This plate carries a stepper motor, shaft down, on top of a plotter's foot. The motor has a NEMA 17 flange: 42.3 mm square, four M3 threads on a 31 mm square, and a pilot 22 mm in diameter and 2 mm high. The foot's top is a flat strip 12 mm wide, with two M4 threads 28 mm to each side of the motor's axis, along the strip. Between them a notch, 20 mm wide and 20.5 mm deep, leaves room for the shaft and its pulley. A belt pulls on the shaft across the strip, 9.5 mm below the foot's top, with up to 78 N. A carriage runs up to the motor from the side and must meet the plate before it meets the motor. The carriage's edge reaches 5.5 mm above the foot's top. The motor should come off together with its plate. Yearly need: 2,000.

The belt tries to tip the plate over the edge of the narrow foot: 78 N x 9.5 mm over a 6 mm lever is 124 N, shared by two M4 screws. A flat plate of 6 mm 5052 carries that, and leaves 1.8 mm under each head after a 4.2 mm counterbore.

The middle is as wide as the motor, 42.3 mm, and the carriage's edge lies 0.5 mm lower than the motor's flange, so the carriage stops on the plate's edge. From ±18 mm the outline tapers to ears 12 mm wide at ±34 mm. The M4 heads lie there, 3 mm clear of the motor's body, so the screws can be reached with the motor in place.

The outline is laser-cut. The pilot's seat, 22.1 mm, and all holes are then machined in one set-up, since they place the shaft relative to the foot.

The part in CadQuery (millimetres):

```python
"""Motor plate."""

import cadquery as cq

CLEAR = {2: 2.2, 3: 3.4, 4: 4.5, 5: 5.5}
EDGE = 0.4
FOOT_T = 12
PLATE_T, PLATE_SIDE, PLATE_EAR = 6, 18, 34  # motor plate: half lengths of its sides and over its ears
PLATE_SCREW_Y = 28
PLATE_SINK_D = 8
PLATE_SINK = 4.2
PLATE_BORE = 22.1  # for the NEMA 17 pilot
MOTOR_S = 42.3
MOTOR_HOLES = 31


def motor_plate_outline():
    half = [(FOOT_T / 2, -PLATE_EAR), (MOTOR_S / 2, -PLATE_SIDE), (MOTOR_S / 2, PLATE_SIDE), (FOOT_T / 2, PLATE_EAR)]
    return cq.Workplane("XY").polyline(half + [(-x, -y) for x, y in half]).close()


plate = (
    motor_plate_outline()
    .extrude(PLATE_T)
    .faces(">Z")
    .edges()
    .chamfer(EDGE)
    .faces(">Z")
    .workplane(origin=(0, 0, 0))
    .cskHole(PLATE_BORE, PLATE_BORE + 2 * EDGE, 90)
    .rarray(MOTOR_HOLES, MOTOR_HOLES, 2, 2)
    .hole(CLEAR[3])
    .pushPoints([(0, -PLATE_SCREW_Y), (0, PLATE_SCREW_Y)])
    .cboreHole(CLEAR[4], PLATE_SINK_D, PLATE_SINK)
)

result = plate
```
